- Six of these fix a wire-mesh guard, about 7.5 kg, to a forklift's mast.
- Each is welded to the outer side of the guard's frame, a 10 mm square bar.
- Each is held by an M6 button-head screw, 10.5 mm across and 3.3 mm high, into a tapped hole 20 mm outside the frame.
- The tapped holes stand in two columns 670 mm apart. The lowest pair is 170 mm above the guard's lower end, and the other two pairs are 252.5 and 920 mm above the lowest.
- The frame's front face lies flat against the same mounting surface as the tab.
- Nothing should stand out behind the frame's 10 mm depth.
- Worst load: 250 N pulling one corner of the guard away from the mast.
- People touch it when they take the guard off.
- 900 a year.

A small flat plate is all this needs: S235, 4 mm thick, 34 mm long and 30 mm high, cut by laser.

The thickness comes from the frame's depth. Plate, washer and screw head together stand 8.9 mm high, so they stay inside the 10 mm bar. The tab is welded flush with the bar's front face and pulls up flat without packing.

A pull at a lower corner levers on the second tab, so the lowest one takes 250 x (252.5 + 170) / 252.5 = 418 N. The 20 mm between screw and weld gives 8.4 Nm. On the weakest section, 21 x 4 mm through the hole, that is 149 MPa. S235 yields at 235 MPa, so the tab holds.

The hole is 9 mm, which leaves the screw 1.5 mm each way. The usual 6.6 mm would leave only 0.3 mm. That is too little for six screws between a welded frame and a welded mast, which can easily be 1 mm out over this distance. A washer 18 mm across and 1.6 mm thick goes under each screw's head and covers the wide hole. The two free corners are rounded 6 mm, and tumbling takes the burr off before the guard is painted.

The model, in OpenSCAD:

```openscad
// Guard tab. x = 0 is the middle of the guard, whose frame ends at x = GUARD_HALF; z = 0 is the face that lies on the mast.

$fn = 96;

GUARD_HALF = 315;
MESH_X = 335;
TAB_T = 4;
TAB_HOLE = 9;  // wide for M6, under a washer, as the welded guard and mast can be 1 mm out
TAB_W = 30;
TAB_END = MESH_X + 14;
CORNER_R = 6;
eps = 0.01;

module outline() {
    hull() {
        translate([GUARD_HALF, -TAB_W / 2])
            square([CORNER_R, TAB_W]);
        for (side = [-1, 1])
            translate([TAB_END - CORNER_R, side * (TAB_W / 2 - CORNER_R)])
                circle(r = CORNER_R);
    }
}

difference() {
    linear_extrude(TAB_T)
        outline();
    translate([MESH_X, 0, -eps])
        cylinder(d = TAB_HOLE, h = TAB_T + 2 * eps);
}
```
